- Covers the front electronics of an indoor cart. A deck stands above on posts, and the lid must come out forwards with the deck on. Weight counts.
- Datum: centre of the base, x forward. The body's outline is 700 x 436 mm, R50.
- The next lid begins at x 106 and fills the space behind the posts.
- Posts, 30 mm square, at x 136, 157 mm each side.
- Laser scanner at x 272: case 60 mm square, top 43 mm above the lid. The deck's rim is 51 mm above the lid.
- Switch recess at the front: 226 wide, 18 deep, kept open.
- M3 threads at x 225, 208 mm each side, and at x 340, 160 mm each side.
- A pillar at x 106 on the centreline supports the edge, with a 10 mm spigot.
- The battery's cover is screwed to that pillar, 2 mm above the lid, with a foam seal between. It laps the lid's rear edge as far as x 120, 64 mm each side, and comes off through the deck's hatch.
- Load: a resting hand. 300 a year.

A flat cover that carries only a hand can be light, so it is 1.5 mm 5052 sheet, laser-cut and painted, about a third of the weight of the same piece in steel.

The outline follows the body at the front and sides, with a notch for the switch recess. The rear edge stops at x 106.25, which leaves a small gap to the next lid, and has a half-round notch for the pillar's spigot.

Removal decides the rest. The cut-outs for the posts are 42 mm wide and open to the rear, so the lid slides forward off them. The hole for the scanner is 66 mm square, 3 mm clear all round. Once the battery's cover is off the rear edge, the lid lifts over the scanner and leaves through the 8 mm under the deck's rim. The four screw holes are 4 mm, to allow for threads in a welded body.

The part in FreeCAD (millimetres):

```python
"""Front lid. The cart's front is at -x here, against the brief's x; z = 0 is the lid's underside."""

import FreeCAD as App
import Part
from FreeCAD import Vector

SIDES = (-1, 1)  # left, right; also front, rear
SKIN = 1.5
WIDE = {3: 4, 5: 6.6}  # clearance holes that meet a weldment


def four(x, y, about=(0, 0)):
    """The corners of a rectangle: front left, front right, rear left, rear right."""
    return [(about[0] + i * x, about[1] + j * y) for i in SIDES for j in SIDES]


LENGTH, WIDTH, CORNER_R = 700, 436, 50
RECESS_W = 226
RECESS_DEPTH = 18
TAB_HOLE = 8.5
LID_EDGE = SKIN + TAB_HOLE
LID_SIDE_SCREWS, LID_END_SCREWS = (-225, 0, 225), 160
LID_SCREWS = [(x, s * (WIDTH / 2 - LID_EDGE)) for s in SIDES for x in LID_SIDE_SCREWS] + four(LENGTH / 2 - LID_EDGE, LID_END_SCREWS)
POST_X = 136
POST_Y = 157
POST = 30
PILLAR_X = 106
SPIGOT_D = 10
LID_POST_HOLE, LID_GAP = POST + 12, 0.5
SCANNER_X = -272
SCANNER_W = 60

# The front lid ends at the pillars
inner_x = -(PILLAR_X + LID_GAP / 2)
lid = Part.makeBox(inner_x + LENGTH / 2, WIDTH, SKIN, Vector(-LENGTH / 2, -WIDTH / 2, 0))
corners = [e for e in lid.Edges
           if e.BoundBox.ZLength > SKIN / 2 and e.CenterOfMass.x < -LENGTH / 2 + 1]
lid = lid.makeFillet(CORNER_R, corners)

# Recess in the front edge
cuts = [Part.makeBox(2 * RECESS_DEPTH, RECESS_W, SKIN,
                     Vector(-LENGTH / 2 - RECESS_DEPTH, -RECESS_W / 2, 0))]

# Post notches, open towards the middle
for s in SIDES:
    cuts.append(Part.makeBox(POST_X + LID_POST_HOLE / 2, LID_POST_HOLE, SKIN,
                             Vector(-POST_X - LID_POST_HOLE / 2, s * POST_Y - LID_POST_HOLE / 2, 0)))

# Scanner window
window_w = SCANNER_W + 6
window = Part.makeBox(window_w, window_w, SKIN,
                      Vector(SCANNER_X - window_w / 2, -window_w / 2, 0))
cuts.append(window.makeFillet(3, [e for e in window.Edges if e.BoundBox.ZLength > SKIN / 2]))

# Screw holes
for x, y in LID_SCREWS:
    if x < inner_x:
        cuts.append(Part.makeCylinder(WIDE[3] / 2, SKIN, Vector(x, y, 0)))

# Pillar spigot, cut by the inner edge
cuts.append(Part.makeCylinder(SPIGOT_D / 2 + 0.3, SKIN, Vector(-PILLAR_X, 0, 0)))

result = lid.cut(cuts).removeSplitter()
Part.show(result)
```
